- Holds the throttle servo on the side of a drone's two-stroke engine.
- Datum: crankshaft axis at the engine's mounting face; y aft, z up.
- The engine offers two bosses, 10 mm across with M4 threads, at y 118 and 146, z 6. Their ends lie in one upright plane.
- The servo's ears bear on that same plane. Its case is 40.4 × 20 mm, centred at y 132.2, z -20, and reaches 26.7 mm outward from there. Its lead, three wires of 1.2 mm side by side, leaves the middle of the case's front end 19 mm outward of the plane.
- Ear holes for M3 × 6 screws: y 107.45 and 156.95, z -25 and -15. Ears 2.5 mm thick.
- A stalled servo gives 3 N m on a 32 mm arm, about 99 N along the pushrod. This passes some 52 mm below the bosses.
- Strong vibration, and a hot silencer just ahead and below.
- One per aircraft, 30 a year.

The servo's ears and the engine's bosses share one plane, so no bend is needed. A flat plate, laser-cut from 6061-T6, does the job and stands the silencer's heat better than a printed part.

It is 62 × 48 mm and 4 mm thick. An M3 × 6 screw passes the 2.5 mm ear and has 3.5 mm left, so it threads straight into the plate without nuts that could shake off. Thread lock keeps these screws and those in the bosses from working loose.

A 41 × 20.6 mm window lets the servo's case through with 0.3 mm of play on each side. That play alone doesn't let the lead through: this is 1.2 mm thick, and even with the case pushed aft only 0.6 mm is free. So the window's front end has a notch 5 mm high and 2 mm deep, centred at z -20 between the ear holes and 1.9 mm clear of them. The lead is threaded through the window first and lies in the notch as the case follows. The four tapped M3 holes stand at the window's ends.

The plate rises above the window to two 4.5 mm holes for the M4 boss screws, 28 mm apart. At stall the moment about them is 99 N × 52 mm = 5.1 N m, or about 180 N on each screw. With its share of the pull itself, the worse loaded one bears about 205 N, which M4 carries easily.

The model, in FreeCAD:

```python
"""Throttle bracket. y and z are measured from the engine's datum; x = 0 is the face that bears on bosses and ears, 41 mm to starboard of the crankshaft's axis."""

import FreeCAD as App
import Part
from FreeCAD import Vector

FIT = 0.3  # play of printed and laser-cut pieces, and of what slides over drawn tube
STANDARD_SERVO = (40.4, 20, 26.7, 54.5, 49.5, 10, 32)
THROTTLE_SERVO = (122, -20)
BRACKET_T, BRACKET_SCREWS = 4, ((118, 6), (146, 6))
LEAD_NOTCH = (2, 5)  # depth and height, in the window's front end


def both(half):
    return -half, half


def corners(width, length):
    return [(x, y) for y in both(length / 2) for x in both(width / 2)]


def block(y, z, width, height):
    return Part.makeBox(BRACKET_T, width, height, Vector(-BRACKET_T, y - width / 2, z - height / 2))


def hole(y, z, radius):
    return Part.makeCylinder(radius, BRACKET_T, Vector(-BRACKET_T, y, z), Vector(1, 0, 0))


y = THROTTLE_SERVO[0] + (STANDARD_SERVO[0] - STANDARD_SERVO[1]) / 2
z = THROTTLE_SERVO[1]
ear_holes = [(y + dy, z + dz) for dz, dy in corners(STANDARD_SERVO[5], STANDARD_SERVO[4])]

bracket = block(y, z + 9, 62, 48)
bracket = bracket.makeFillet(4, [e for e in bracket.Edges if abs(e.CenterOfMass.x + BRACKET_T / 2) < 0.01])

window = block(y, z, STANDARD_SERVO[0] + 2 * FIT, STANDARD_SERVO[1] + 2 * FIT)
notch = block(y - STANDARD_SERVO[0] / 2 - FIT, z, 2 * LEAD_NOTCH[0], LEAD_NOTCH[1])  # lets the servo's lead through
bracket = bracket.cut(window.fuse(notch).removeSplitter())
for p in ear_holes:
    bracket = bracket.cut(hole(*p, 1.5))  # M3
for p in BRACKET_SCREWS:
    bracket = bracket.cut(hole(*p, 2.25))

result = bracket.removeSplitter()
Part.show(result)
```
